Rain must not get past the lid of an outdoor robot's hull. The lid is 2 mm aluminium and is screwed down over this seal.

- Datum: hull centre plane (x) and front axle (y, aft positive). All seats are level; the side plates are cut down where the two flanges are let in, and sealant fills the gaps flush, at y = −30 to −24 and 470 to 476.
- Seats: side plate edges from x = 172 to 184 on both sides; a front flange from y = −45 to −30; a rear flange from y = 476 to 500; two 12 mm wide cross bars at y = 83 and 243.
- Spacers 9 mm across hold the lid 2 mm above the seats, at (±178; 70, 225, 380) and (±69, 486).
- The lid is folded down along its front and rear edges. Screws through the folds hold it to the hull, at x = 0 and ±178 in front and at x = ±178 behind.
- The lid bows between its screws. Midway, the seal must still be squeezed by a quarter of its thickness.
- It is removed for service. 40 needed yearly.

The lid is thin and its side screws are 155 mm apart, so a stiff seal would lift it between them. I use soft closed-cell foam, 3 mm thick, squeezed to 2 mm at the spacers. It gives about 25 kPa at a quarter's squeeze.

Width matters as much as softness. A 7 mm strip pushes with 0.025 × 7 = 0.18 N/mm. Covering the full 12 mm edge would give 0.30 N/mm and bow the lid further. The strip widens to 12 mm only round the side spacers, so that foam encloses each 9 mm hole, 1.5 mm wide at its narrowest.

The frame is one piece, 368 × 538 mm, with 7 mm strips over both cross bars, so it has no corner joints to leak. The strips over the cross bars have the hull's inside on both sides and keep out no rain. The lid spans 356 mm between its screws there, and squeezes their middle by less than a quarter. That misses the brief. Both strips must be left out: they only push the lid up, and the frame round the edge stays in one piece without them. The front strip is 15 mm wide and the rear one 14 mm, which leaves foam round the two rear spacers. These push with 0.38 and 0.35 N/mm, but the lid's folds stiffen it there. Laser cutting needs no tool.

The part in CadQuery (millimetres):

```python
"""Lid gasket. Its side strips are narrow, so the lid squeezes them by a quarter even midway between its screws; they widen round each side spacer."""

import math
import cadquery as cq

SIDES = (1, -1)
BOTH = (-1, 1)
SHEET, BEND_R = 2, 2
LID_Z = 156
LID_FOLD_Y = -46
NOSE_Y = -63
NOSE_SHELF = 17  # flange under the lid
LID_GASKET_T, LID_GAP, LID_STRIP = 3, 2, 7  # soft foam, 25 kPa at a quarter's squeeze: free, fitted, and its width between the screws
LID_STOP = (5.3, 9, LID_GAP)  # spacers lie in the gasket, and take the screws' force
SIDE_X, SIDE_T = 172, 12
SIDE_OUT = SIDE_X + SIDE_T
SIDE_TOP = LID_Z - SHEET - LID_GAP
SEAM_X = SIDE_X + SIDE_T / 2  # the screws in the side plates' edges
SEAM_Y = (70, 225, 380)
REAR_SEAM = [(k * 69, 486) for k in BOTH]
MEMBER_Y = (83, 243)

NOSE_BROW_Z = LID_Z + NOSE_Y - LID_FOLD_Y - SHEET * math.sqrt(2)
NOSE_SHELF_Y = NOSE_Y + SIDE_TOP - NOSE_BROW_Z
SEAM = [(s * SEAM_X, y) for y in SEAM_Y for s in SIDES]

front, back = NOSE_SHELF_Y + BEND_R, REAR_SEAM[0][1] + LID_STRIP
edges = [NOSE_SHELF_Y + NOSE_SHELF, *[y + k * LID_STRIP / 2 for y in MEMBER_Y for k in BOTH], back - 2 * LID_STRIP]


def rounded_plate(width, y0, y1):
    return (
        cq.Workplane("XY", origin=(0, (y0 + y1) / 2, 0))
        .rect(width, y1 - y0)
        .extrude(LID_GASKET_T)
        .edges("|Z")
        .fillet(BEND_R)
    )


pads = (
    cq.Workplane("XY")
    .pushPoints(SEAM)
    .rect(SIDE_T, LID_STOP[1] + LID_STRIP)
    .extrude(LID_GASKET_T)
    .edges("|Z")
    .fillet(BEND_R)
)
spacers = cq.Workplane("XY").pushPoints(SEAM + REAR_SEAM).circle(LID_STOP[1] / 2).extrude(LID_GASKET_T)

gasket = rounded_plate(2 * SIDE_OUT, front, back)
for y0, y1 in zip(edges[::2], edges[1::2]):
    # the openings leave the pads round the side spacers
    gasket = gasket.cut(rounded_plate(2 * (SIDE_OUT - LID_STRIP), y0, y1).cut(pads))
gasket = gasket.cut(spacers)

result = gasket
```
